A 19.5 mm probe slides through this ball valve's housing. Sizes below are in mm, positions from the centre of the 32 ball.

- Up the bore: PTFE seat, 28 outside, back at 14.5; copper ring, 24 outside, from 17 to 19, under a G3/4 nipple.
- Down the bore: the cap's M35x1.5 spigot up to 8, its rim at 19, under a gasket 38.5 outside and 1 thick.
- Along the spindle: 12 shoulder up to 18, 1 thick washer, 8.94 shank, packing 13 outside from 21 to 24, M14x1 nut, 16 across flats, which needs a socket 24 outside.
- Lever's tab: 11 wide, centred 13 off the spindle's axis, reaching in to 24. It must stop at both ends of 90°, against 150 N at 68 from the axis.

The gas is dry, at up to 150 °C and 25 bar, tested at 37.5 bar. We build 3,000 a year.

Ports on two axes and a pair of lever stops would mean much milling from solid. Investment casting in 316 gives body, bonnet and stops in one piece; only bores, threads and end faces are machined.

Seats and ball go in from below. The cap's thread has a 33.5 mm core, which passes the 32 mm ball. The spindle also enters from inside, and a 2 mm web with a 9 mm hole holds back its 12 mm shoulder. The gasket's recess is 0.8 mm deep, so metal meets metal once the gasket is squeezed by 0.2 mm.

Where gas reaches it, the wall thins to 2.5 mm, round the cap's thread. In the test its hoop stress is 3.75 x 35 / (2 x 2.5) = 26 MPa.

Each stop ends in a post 5.5 mm square. The tab pushes with 150 x 68 / 13 = 785 N, so up to the bonnet's top an arm ties each post back to the bonnet. The posts' nearest corners are 12.6 mm from the spindle's axis, so the 24 mm socket passes between them. A 30 mm hexagon takes the spanner.

The part in CadQuery (millimetres):

```python
"""Valve body."""

import cadquery as cq

PORT_M = 26.44
CAP_M, CAP_P = 35, 1.5
PACK_M, PACK_P = 14, 1
BORE = 20.5
SEAT_D = 28
SEAT_BACK = 14.5
PORT_CORE, PORT_DEPTH, PORT_THREAD_L = 24.5, 14, 11.2
VALVE_AF, VALVE_HEX_D, BELLY_D, BAND_D = 30, 33, 40, 42
BODY_TOP = 31
BELLY_TOP = 17
BAND_TOP = -14
SPLIT_Z = -19
CAVITY_TOP, CAP_TOP, CAP_GASKET_D, CAP_GASKET_T = 9.5, -8, 38.5, 1
BODY_FLOOR = BODY_TOP - PORT_DEPTH
BODY_END = SPLIT_Z + 0.2  # the cap is drawn finger-tight; home, it has squeezed gasket and seats by this gap
BODY_IN = [(CAP_GASKET_D + 0.3, BODY_END), (CAP_GASKET_D + 0.3, SPLIT_Z + CAP_GASKET_T), (CAP_M, SPLIT_Z + CAP_GASKET_T),
           (CAP_M, CAP_TOP + 1), (CAP_M - CAP_P, CAP_TOP + 1), (CAP_M - CAP_P, CAVITY_TOP), (SEAT_D + 0.1, CAVITY_TOP),
           (SEAT_D + 0.1, SEAT_BACK), (BORE, SEAT_BACK), (BORE, BODY_FLOOR), (PORT_CORE, BODY_FLOOR),
           (PORT_CORE, BODY_TOP - PORT_THREAD_L), (PORT_M, BODY_TOP - PORT_THREAD_L), (PORT_M, BODY_TOP)]
BONNET_D, BONNET_TOP, STOP_T, STOP_REACH, STOP_POST_L, STOP_TOP = 20, 30, 5.5, 16.5, 5.5, 37  # the stops clear the packing nut's socket
BADGE_X, BADGE_W, BADGE_H = 21, 24, 23  # cast pad round the bonnet
THRUST_D = 12
THRUST_Z1 = 18
THRUST_T = 1
SPINDLE_D = 9
PACKING_Z0 = 21
PACK_THREAD_Z = 24.5
TAB_W = 11


def turned(*steps):
    """Revolves (diameter, z) steps about z."""
    points = [(0, steps[0][1]), *[(d / 2, z) for d, z in steps], (0, steps[-1][1])]
    return cq.Workplane("XZ").polyline(points).close().revolve(360, (0, 0), (0, 1))


def hexagon(flats, z0, z1):
    return cq.Workplane("XY", origin=(0, 0, z0)).polygon(6, flats, circumscribed=True).extrude(z1 - z0)


def stop(y, z, width, height, top):
    return cq.Workplane("YZ").center(y, z).rect(width, height).extrude(top).edges("|X").fillet(0.8)


neck = turned((VALVE_HEX_D, BELLY_TOP), (VALVE_HEX_D, BODY_TOP)).intersect(hexagon(VALVE_AF, BELLY_TOP, BODY_TOP))
belly = (
    turned((BAND_D, BODY_END), (BAND_D, BAND_TOP), (BELLY_D, BAND_TOP + 1.5), (BELLY_D, BELLY_TOP))
    .faces(">Z").edges().fillet(2)
)
badge = (
    cq.Workplane("YZ").rect(BADGE_W, BADGE_H).extrude(BADGE_X)
    .edges("|X").fillet(3)
    .faces(">X").edges().fillet(0.8)
)
bonnet = cq.Workplane("YZ").circle(BONNET_D / 2).extrude(BONNET_TOP)

body = belly.union(neck).union(badge).union(bonnet)
for length, top in ((STOP_REACH, BONNET_TOP), (STOP_POST_L, STOP_TOP)):  # the lever's two stops, and their posts
    along, across = length / 2 - STOP_REACH, (TAB_W + STOP_T) / 2
    body = body.union(stop(across, along, STOP_T, length, top))
    body = body.union(stop(along, across, length, STOP_T, top))

body = body.cut(turned(*BODY_IN))

# thrust face, spindle bore, stuffing box
spindle_bore = turned(
    (THRUST_D + 0.5, 0), (THRUST_D + 0.5, THRUST_Z1 + THRUST_T), (SPINDLE_D, THRUST_Z1 + THRUST_T), (SPINDLE_D, PACKING_Z0),
    (PACK_M - PACK_P, PACKING_Z0), (PACK_M - PACK_P, PACK_THREAD_Z), (PACK_M, PACK_THREAD_Z), (PACK_M, BONNET_TOP),
).rotate((0, 0, 0), (0, 1, 0), 90)

result = body.cut(spindle_bore)
```
